A sliding eye guides the cable onto the drum of our trolley. It runs on two cross rods, and this arm holds their far ends out from the side plate.

Datum: the inner of two M5 screw holes in the side plate, x outward from the trolley, z up. The second hole is at x 37, z 0. The rods are stainless tubes of 16 mm diameter, square to the plate, with axes at x 245, z -21 and x 233, z -73. They end 3 mm short of the plate's inner face. The drum's screw heads turn 56 mm inboard of that face.

The cable is pulled with up to 500 N and turns about 25 degrees in the eye, which puts 220 N across the rods. With the eye at this end, the arm takes nearly all of it. Outdoor, wet. Forty a year.

The 3 mm between rods and plate is just a sheet's thickness, so the arm is a flat 3 mm plate that lies on the side plate, with the rods butt-welded to its inner face. Stainless 304 matches the rods.

The load acts 202 mm beyond the outer screw, where the plate is about 45 mm high: 220 x 202 = 44 N m, or about 52 MPa with the screw's hole taken out. The two screws, 37 mm apart, carry up to about 1.4 kN each.

A flat sheet this long would still flap sideways. I fold the outer 190 mm of its upper edge inward, to 22 mm over the outer face, well short of the drum. The fold stops before the screws, so they stay in reach.

The arm grows deeper toward the rods, where three holes of 50, 40 and 30 mm save weight. It is laser-cut, bent once and tumbled.

The model, in FreeCAD:

```python
"""Far guide arm.

Drawn from the trolley's origin: x points into the trolley, y up, and z inboard from the side plate's inner face.
The brief's datum, the inner screw hole, is at x -37, y 133.
"""

import math
import FreeCAD as App
import Part
from FreeCAD import Vector

UP = Vector(0, 0, 1)
CLEAR = {2: 2.4, 2.5: 2.9, 3: 3.4, 4: 4.5, 5: 5.5, 6: 6.6, 8: 9}


def bent_lip(length, height, t):
    """A lip along x, bent up from the sheet's edge at y 0 with inside radius t, its two free corners rounded."""
    r = 2 * t
    s = math.sin(math.radians(45))
    top = r + height
    profile = Part.Wire([
        Part.Arc(Vector(0, 0, 0), Vector(0, r * s, r - r * s), Vector(0, r, r)).toShape(),
        Part.LineSegment(Vector(0, r, r), Vector(0, r, top)).toShape(),
        Part.LineSegment(Vector(0, r, top), Vector(0, t, top)).toShape(),
        Part.LineSegment(Vector(0, t, top), Vector(0, t, r)).toShape(),
        Part.Arc(Vector(0, t, r), Vector(0, t * s, r - t * s), Vector(0, 0, t)).toShape(),
        Part.LineSegment(Vector(0, 0, t), Vector(0, 0, 0)).toShape(),
    ])
    lip = Part.Face(profile).extrude(Vector(length, 0, 0))
    corners = [e for e in lip.Edges if e.BoundBox.ZMin > top - 0.1 and e.Length < t + 0.1]
    return lip.makeFillet(4, corners)


GUIDE_BOLTS = [(-74, 133), (-37, 133)]
GUIDE_T = 3
GUIDE_LIP = 16
GUIDE_EDGE = [(-298, 127), (-279, 44), (-20, 113), (-20, 148)]
GUIDE_HOLES = [(-242, 92, 50), (-180, 106, 40), (-128, 116, 30)]

a, b = GUIDE_EDGE[0], GUIDE_EDGE[-1]

points = [Vector(x, y, 0) for x, y in GUIDE_EDGE]
plate = Part.Face(Part.makePolygon(points + points[:1])).extrude(UP * GUIDE_T)
# the two lower corners
corners = [e for e in plate.Edges if abs(e.Length - GUIDE_T) < 0.01 and e.CenterOfMass.y < 120]
plate = plate.makeFillet(4, corners)

holes = [
    Part.makeCylinder(d / 2, GUIDE_T, Vector(x, y, 0))
    for x, y, d in GUIDE_HOLES + [(*q, CLEAR[5]) for q in GUIDE_BOLTS]
]
plate = plate.cut(holes)

lip = bent_lip(190, GUIDE_LIP, GUIDE_T)
turn = math.degrees(math.atan2(b[1] - a[1], b[0] - a[0]))
lip.Placement = App.Placement(Vector(*a, 0), App.Rotation(UP, turn))

result = plate.fuse(lip).removeSplitter()
Part.show(result)
```
